This is the beam of an enclosed belt axis: 300 a year, length changing with the order, here 910 mm. From the middle of the underside, y across, z up:

- End blocks, 70 × 75 with R3 corners: M6 screws at y ±29.5, z 69.5; M5 at ±29.5, 5.5; 4 mm pins at ±30, 24.5.
- 15 mm ball rail on z 27.5, fifteen M4 screws 60 apart, 370 N per guide block.
- Carriage: 60 wide at z 39.5 to 54.5, 45 wide up to 70.5, then a 27 mm neck through the top.
- Returning belt: 25 wide, z 15.8 to 18.5.
- Steel cover strip, 38 wide, on top, held by two 5 × 1.5 magnetic tapes.
- Oil nipples inside the rear wall, x ±6.5, z 60.
- Size 5 slot nuts: underside y ±20, sides z 15. The underside's must enter with the blocks on. 4 mm switches: sides z 60.

The length changes with every order while the section stays, so one extrusion die in 6063-T6 serves them all. Outer walls are 2.5 mm and most inner webs 2 mm.

The die can't hold a rail straight enough, so the seat is milled 1.5 mm into a 21 mm pad. It is 15.2 mm wide, and the rail lies against one flank. Below it, 6.5 mm of metal takes the M4 threads.

The belt returns in a closed chamber 31 mm wide, 3 mm clear at each edge and 2.5 mm above the teeth. The top opening is 30 mm, 1.5 mm clear of the neck on each side, with rebates for the tapes along it.

Screw ports leave the die at tapping size, so the ends only need threads, and the pin holes are opened to 4 mm. At each end the bottom slots' lips are cut back to a 9.5 mm mouth for 20 mm, which lets nuts in. Two 5 mm holes in the rear groove reach the nipples.

The model, in build123d:

```python
"""Body profile. Origin: the middle of the underside."""

from build123d import *

WIDTH, HEIGHT, CORNER = 70, 75, 3  # section of profile, blocks and covers; radius of its corners
PROFILE_L = 910
AXIS_Z = HEIGHT / 2
LEAD_IN, MILL_R = 0.5, 3.2
TAP_DRILL = {3: 2.5, 4: 3.3, 5: 4.2, 6: 5}
SIDE_SLOTS = 45  # between the two slots of a side: a T-slot below, a sensor groove above
BASE_SLOTS = 40
SLOT_MOUTH, SLOT_LIP, SLOT_W, SLOT_DEEP, SLOT_BEVEL = 5.3, 1.8, 11.5, 6.5, 2  # slot size 5, for roll-in and hammer nuts
NUT_GATE = (20, 9.5)  # the base slots' lips are cut away at each end, so that slide-in nuts go in with the blocks on
SENSOR_MOUTH, SENSOR_D, SENSOR_AT = 3.2, 4.3, 2.6  # C-slot for 4 mm drop-in switches, and how deep its axis lies
WALL, WEB, INNER_Y, VOID_R, SLOT_R = 2.5, 2, 26, 1.5, 0.5  # outer wall, inner webs, inside of the T-slots' housings, corners
SENSOR_WALL = SENSOR_AT + SENSOR_D / 2 + WEB
OPENING, TOP_LIP = 30, 3.5  # the gap under the strip, and the lips beside it
RETURN_W, RETURN_TOP, FLOOR_TOP = 31, 21, 24  # belt return chamber, and the floor over it
PAD_W, PAD_TOP = 21, 29  # the rail's pad as extruded
SEAT_Z, SEAT_PLAY = 27.5, 0.2  # the rail's milled seat
UPPER_PORT = (29.5, 69.5)  # y, z of the M6 screws through cover and block
LOWER_PORT = (29.5, 5.5)  # of the M5 screws under the cover
PORTS = ((UPPER_PORT, 6), (LOWER_PORT, 5))
PORT_THREAD, PORT_BOSS = 13, 10
PIN_PORT, PIN_CORE, PIN_BOSS = (30, 24.5), 3.5, 28.5  # y, z of the spring pins, their hole as extruded, top of its boss
PIN_D = 4
PIN_HOLE = 9
TAPE_W, TAPE_T, TAPE_PLAY = 5, 1.5, 0.1  # the magnetic tapes
OIL_HOLE = 5  # two in the rear sensor groove, with rubber plugs: the nipples stand behind them at mid travel
RAIL_W = 15
RAIL_PITCH = 60
RAIL_SCREWS = 15
GUIDE_H = 28
GUIDE_SPAN = 62
OIL_PORT_X = 24.5
OIL_SPAN = GUIDE_SPAN - 2 * OIL_PORT_X
SADDLE_Z = SEAT_Z + GUIDE_H
SIDE_Z = AXIS_Z + SIDE_SLOTS / 2 - SADDLE_Z  # magnet and nipples face the sensor grooves
ON = (Align.CENTER, Align.CENTER, Align.MIN)
UNDER = (Align.CENTER, Align.CENTER, Align.MAX)
SIDES = (-1, 1)


def grid(pitch_x, pitch_y, count_x=2, count_y=2):
    """The points of a centred pattern."""
    return [((i - (count_x - 1) / 2) * pitch_x, (j - (count_y - 1) / 2) * pitch_y) for i in range(count_x) for j in range(count_y)]


def facing(point, way):
    """The place of a hole's mouth or of a screw's head, with z pointing out of the work."""
    return Plane(origin=point, z_dir=way).location


def stepped(*steps):
    """A hole along -z, in steps of (diameter, depth)."""
    with BuildPart() as hole:
        for diameter, depth in steps:
            Cylinder(diameter / 2, depth, align=UNDER)
    return hole.part


def body_outline():
    """The outline that profile, blocks and covers share, about its middle."""
    with BuildSketch() as outline:
        RectangleRounded(WIDTH, HEIGHT, CORNER)
    return outline.sketch


def t_slot():
    """A slot that opens at y = 0 and reaches toward +y, with the air before its mouth."""
    half = [(SLOT_W / 2, -LEAD_IN), (SLOT_W / 2, 0), (SLOT_MOUTH / 2, 0), (SLOT_MOUTH / 2, SLOT_LIP), (SLOT_W / 2, SLOT_LIP),
            (SLOT_W / 2, SLOT_DEEP - SLOT_BEVEL), (SLOT_W / 2 - SLOT_BEVEL, SLOT_DEEP)]
    with BuildSketch() as slot:
        Polygon(*half, *[(-x, y) for x, y in half[::-1]], align=None)
        fillet([v for v in slot.vertices() if v.Y > 0 or abs(v.X) < SLOT_MOUTH], SLOT_R)
    return slot.sketch


def sensor_slot():
    """A groove that opens at y = 0 and reaches toward +y."""
    with BuildSketch() as slot:
        with Locations((0, SENSOR_AT)):
            Circle(SENSOR_D / 2)
        Rectangle(SENSOR_MOUTH, 2 * SENSOR_AT)
    return slot.sketch


def profile_section():
    """The section as it leaves the die: across, and up from the underside."""
    upper_slot, lower_slot = AXIS_Z + SIDE_SLOTS / 2, AXIS_Z - SIDE_SLOTS / 2
    upper_housing, sensor_y, lower_deck = upper_slot - SENSOR_D / 2 - WEB, WIDTH / 2 - SENSOR_WALL, SLOT_DEEP + WEB
    wall_y, under_lip, base_housing = WIDTH / 2 - WALL, HEIGHT - TOP_LIP, (BASE_SLOTS - SLOT_W) / 2 - WEB
    chamber = [(PAD_W / 2, PAD_TOP), (PAD_W / 2, FLOOR_TOP), (INNER_Y, FLOOR_TOP), (INNER_Y, PIN_BOSS), (wall_y, PIN_BOSS),
               (wall_y, upper_housing), (sensor_y, upper_housing), (sensor_y, upper_slot + SENSOR_D / 2 + VOID_R),
               (UPPER_PORT[0] - PORT_BOSS / 2, UPPER_PORT[1] - WEB), (UPPER_PORT[0] - PORT_BOSS / 2, under_lip)]
    belt_way = [(base_housing, WALL), (base_housing, lower_deck), (RETURN_W / 2, lower_deck), (RETURN_W / 2, RETURN_TOP)]
    with BuildSketch() as voids:
        for half, radius in ((chamber, VOID_R), (belt_way, VOID_R / 2)):
            with BuildSketch() as void:
                Polygon(*half, *[(-y, z) for y, z in half[::-1]], align=None)
                fillet(void.vertices(), radius)
        side_w = INNER_Y - RETURN_W / 2 - WEB
        with Locations(*[(s * (INNER_Y - side_w / 2), lower_deck) for s in SIDES]):
            RectangleRounded(side_w, RETURN_TOP - lower_deck, VOID_R, align=(Align.CENTER, Align.MIN))
    with BuildSketch() as section:
        with Locations((0, AXIS_Z)):
            add(body_outline())
        add(voids.sketch, mode=Mode.SUBTRACT)
        with Locations((0, HEIGHT)):  # the opening, and the rebates of the magnetic tapes
            Rectangle(OPENING, 2 * TOP_LIP + 2, mode=Mode.SUBTRACT)
            Rectangle(OPENING + 2 * (TAPE_W + TAPE_PLAY), 2 * TAPE_T, mode=Mode.SUBTRACT)
        with Locations(*[Location((s * BASE_SLOTS / 2, 0)) for s in SIDES], *[Location((s * WIDTH / 2, lower_slot), s * 90) for s in SIDES]):
            add(t_slot(), mode=Mode.SUBTRACT)
        with Locations(*[Location((s * WIDTH / 2, upper_slot), s * 90) for s in SIDES]):
            add(sensor_slot(), mode=Mode.SUBTRACT)
        for (y, z), size in PORTS:
            with Locations((-y, z), (y, z)):
                Circle(TAP_DRILL[size] / 2, mode=Mode.SUBTRACT)
        with Locations(*[(s * PIN_PORT[0], PIN_PORT[1]) for s in SIDES]):
            Circle(PIN_CORE / 2, mode=Mode.SUBTRACT)
    return section.sketch


section = profile_section()
with BuildPart() as profile:
    with BuildSketch(Plane.YZ):
        add(section)
    extrude(amount=PROFILE_L / 2, both=True)
    with Locations((0, SEAT_PLAY / 2, SEAT_Z)):  # the rail lies against the front flank
        Box(PROFILE_L, RAIL_W + SEAT_PLAY, PAD_TOP - SEAT_Z, align=ON, mode=Mode.SUBTRACT)
    with Locations(*[(x, y, SEAT_Z) for x, y in grid(RAIL_PITCH, 0, RAIL_SCREWS, 1)]):
        add(stepped((4, SEAT_Z - RETURN_TOP)), mode=Mode.SUBTRACT)
    for end in SIDES:
        for (y, z), size in PORTS:
            with Locations(*[facing((end * PROFILE_L / 2, s * y, z), (end, 0, 0)) for s in SIDES]):
                add(stepped((size, PORT_THREAD)), mode=Mode.SUBTRACT)
        with Locations(*[facing((end * PROFILE_L / 2, s * PIN_PORT[0], PIN_PORT[1]), (end, 0, 0)) for s in SIDES]):
            add(stepped((PIN_D, PIN_HOLE)), mode=Mode.SUBTRACT)
    with Locations(*[facing((s * OIL_SPAN / 2, WIDTH / 2, SADDLE_Z + SIDE_Z), (0, 1, 0)) for s in SIDES]):
        add(stepped((OIL_HOLE, SENSOR_WALL)), mode=Mode.SUBTRACT)
    with BuildSketch():
        with Locations(*grid(PROFILE_L, BASE_SLOTS)):
            RectangleRounded(2 * NUT_GATE[0], NUT_GATE[1], MILL_R)
    extrude(amount=SLOT_DEEP / 2, mode=Mode.SUBTRACT)

result = profile.part
```
